This part closes the output end of a 750 W servo motor and carries it on the machine. Heights are from the mounting face, positive toward the machine; x and y are from the shaft axis.

- Machine: 80 mm square mount, pilot 70 h7 and 3 mm high, four M6 bolts on a 90 mm circle.
- Ball bearing, 47 mm outside, from −5 to −19 mm, held both ways.
- A retaining ring 27.6 mm across turns with the shaft from −5 to −3.8 mm.
- Shaft seal, 32 × 5 mm, from −2.5 to +2.5 mm.
- Motor housing: 75 mm bore, front end at −9 mm, four M4 threads at (21.3, 35) and every quarter turn from there. Coolant must not enter this joint.
- The stator's insulation begins at −23.5 mm.
- Bearing load: 444 N radial, 167.5 N toward the rear. Motor torque: 7.17 N m.
- 20,000 a year.

The bearing, pilot and housing must share one axis, while the rest only ties them together. At 20,000 a year I die-cast it in A380 and turn the fitted faces, which carry 0.5 mm of stock.

The 47 mm seat ends in a shoulder at −5 mm. Behind the bearing, a 49.5 mm groove takes a circlip against the rearward thrust. The hub still has over 2 mm of wall outside that groove.

A 74.96 mm spigot, 6 mm long, centres the housing. Its 2 mm groove has a 72.7 mm root, which squeezes a 1.5 mm O-ring by 23%. Eight ribs join hub and spigot.

Pockets in the pilot's face and the hollow behind leave a web of 3 mm, so the casting has no thick lump there. The M4 heads sit in open seats 4.5 mm deep, so a 4 mm head stays 0.5 mm below the mounting face. A 29 mm bore between seal and bearing clears the turning ring by 0.7 mm.

The model, in CadQuery:

```python
"""Front flange."""

from math import radians, sqrt, tan
import cadquery as cq

FRAME, FRAME_R, FLANGE_T = 80, 5, 9
PILOT_D, PILOT_H = 70, 3  # 80 mm servo flange: pilot 70 h7, four M6 bolts on a 90 circle
MOUNT_PCD, MOUNT_D, MOUNT_SINK = 90, 6.6, 9
TIE_X = 21.3
TIE_Y = 35
TIE_HOLE = 4.5
NOTCH_W, NOTCH_DEEP = 9, 4.5
POCKET_R0, POCKET_R1, POCKET_DEEP, SPOKE_W = 19.5, 31.5, 3, 6
STOCK = 0.5  # left on die-cast faces that are machined
SEAL_D = 32
SEAL_Z = -2.5
LIP_D = 29
BORE_D, SPIGOT_D, SPIGOT_L = 75, 74.96, 6
ORING_ROOT = 72.7
ORING_W = 2
ORING_BACK = 3
FRONT_BEARING, FRONT_BEARING_Z = (20, 47, 14, 28.6), -19  # 6204: bore, outside, width, inner ring
FRONT_SEAT_Z = FRONT_BEARING_Z + FRONT_BEARING[2]
HUB_R, HUB_Z = 27, -23
CLIP_GROOVE_D = 49.5
CLIP_GROOVE_W = 1.85

TIES = [(TIE_X, TIE_Y), (TIE_Y, -TIE_X), (-TIE_X, -TIE_Y), (-TIE_Y, TIE_X)]


def at_z(z):
    return cq.Workplane("XY", origin=(0, 0, z))


def about(middle, size):
    return middle - size / 2, middle + size / 2


def turned(points):
    """Revolves a half section of (radius, z) about z."""
    return cq.Workplane("XZ").polyline(points).close().revolve(360, (0, 0, 0), (0, 1, 0))


def pocket_outline(inset):
    """One pocket between two spokes, with its walls moved inward."""
    tip = sqrt(2) * (SPOKE_W / 2 + inset)
    return (
        cq.Sketch()
        .circle(POCKET_R1 - inset)
        .circle(POCKET_R0 + inset, mode="s")
        .polygon([(-tip, 0), (-FRAME, FRAME - tip), (-FRAME, tip - FRAME), (-tip, 0)], mode="i")
        .vertices()
        .fillet(2 - inset)
    )


def flange_casting():
    """The front flange as it leaves the die, which parts at the back of the square."""
    back, pilot, spigot, seat = -FLANGE_T - STOCK, PILOT_D / 2 + STOCK, BORE_D / 2 + STOCK, FRONT_BEARING[1] / 2 - STOCK
    end, floor = -FLANGE_T - SPIGOT_L - STOCK, PILOT_H - POCKET_DEEP - 3

    square = cq.Sketch().rect(FRAME, FRAME).vertices().fillet(FRAME_R)
    body = at_z(back).placeSketch(square).extrude(FLANGE_T + 2 * STOCK, taper=1.5)
    body = body.cut(at_z(back).circle(pilot + 1).extrude(FLANGE_T + 2 * STOCK))

    middle = turned([
        (LIP_D / 2, SEAL_Z + STOCK), (SEAL_D / 2 - 0.8, SEAL_Z + STOCK), (SEAL_D / 2 - 0.4, PILOT_H),
        (pilot - 0.1, PILOT_H), (pilot + 0.1, STOCK), (spigot + 0.2, STOCK), (spigot + 0.2, back),
        (spigot - 0.1, end), (34, end), (33.3, floor), (HUB_R + 0.8, floor),
        (HUB_R, HUB_Z), (seat + 0.2, HUB_Z), (seat - 0.5, FRONT_SEAT_Z - STOCK), (20.7, FRONT_SEAT_Z - STOCK),
        (20, FRONT_SEAT_Z + 0.7), (LIP_D / 2 + 0.2, FRONT_SEAT_Z + 0.7),
    ])
    middle = middle.edges("%CIRCLE").filter(lambda e: abs(e.Center().z - floor) < 0.01).fillet(1.5)
    body = body.union(middle)

    # ribs between hub and spigot
    r0, r1 = HUB_R - 1.5, 35.5
    rib = at_z(floor + 0.5).center((r0 + r1) / 2, 0).rect(r1 - r0, 3.2).extrude(-9, taper=3)
    for angle in range(0, 360, 45):
        body = body.union(rib.rotate((0, 0, 0), (0, 0, 1), angle + 22.5))

    pocket = (
        at_z(PILOT_H - POCKET_DEEP)
        .placeSketch(
            pocket_outline(POCKET_DEEP * tan(radians(10))),
            pocket_outline(0).moved(cq.Location(cq.Vector(0, 0, POCKET_DEEP))),
        )
        .loft(ruled=True)
        .faces("<Z")
        .edges()
        .fillet(0.8)
    )
    # open seats of the four tie screws
    notch = (
        at_z(STOCK)
        .center(TIE_X, TIE_Y + 5)
        .slot2D(NOTCH_W + 10, NOTCH_W, 90)
        .extrude(-NOTCH_DEEP - STOCK, taper=4)
    )
    for angle in range(0, 360, 90):
        body = body.cut(pocket.rotate((0, 0, 0), (0, 0, 1), angle))
        body = body.cut(notch.rotate((0, 0, 0), (0, 0, 1), angle))
    return body


def spigot_line(face_z, way, length):
    """A spigot from its joint face to its end, with the O-ring's groove and a lead-in."""
    r, (near, far) = SPIGOT_D / 2, about(ORING_BACK, ORING_W)
    return [(x, face_z + way * z) for x, z in ((r, 0), (r, near), (ORING_ROOT / 2, near), (ORING_ROOT / 2, far), (r, far), (r, length - 0.6), (r - 0.6, length))]


seat, end = FRONT_BEARING[1] / 2, -FLANGE_T - SPIGOT_L

result = (
    flange_casting()
    .cut(turned([(FRAME, 0), (PILOT_D / 2, 0), (PILOT_D / 2, PILOT_H - 0.4), (PILOT_D / 2 - 0.4, PILOT_H), (FRAME, PILOT_H)]))
    .cut(turned([(FRAME, -FLANGE_T), *spigot_line(-FLANGE_T, -1, SPIGOT_L), (HUB_R + 4, end), (HUB_R + 4, HUB_Z), (FRAME, HUB_Z)]))
    .cut(turned([(0, FRONT_SEAT_Z), (seat, FRONT_SEAT_Z), (seat, HUB_Z + 0.5), (seat + 0.5, HUB_Z), (0, HUB_Z)]))
    .cut(at_z(FRONT_BEARING_Z).circle(CLIP_GROOVE_D / 2).extrude(-CLIP_GROOVE_W))
    .cut(turned([(0, SEAL_Z), (SEAL_D / 2, SEAL_Z), (SEAL_D / 2, PILOT_H - 0.6), (SEAL_D / 2 + 0.6, PILOT_H), (0, PILOT_H)]))
    .copyWorkplane(at_z(0))
    .polarArray(MOUNT_PCD / 2, 45, 360, 4)
    .cskHole(MOUNT_D, MOUNT_SINK, 90, depth=FLANGE_T + 1)
    .cut(at_z(0).pushPoints(TIES).circle(TIE_HOLE / 2).extrude(-FLANGE_T))
)
```
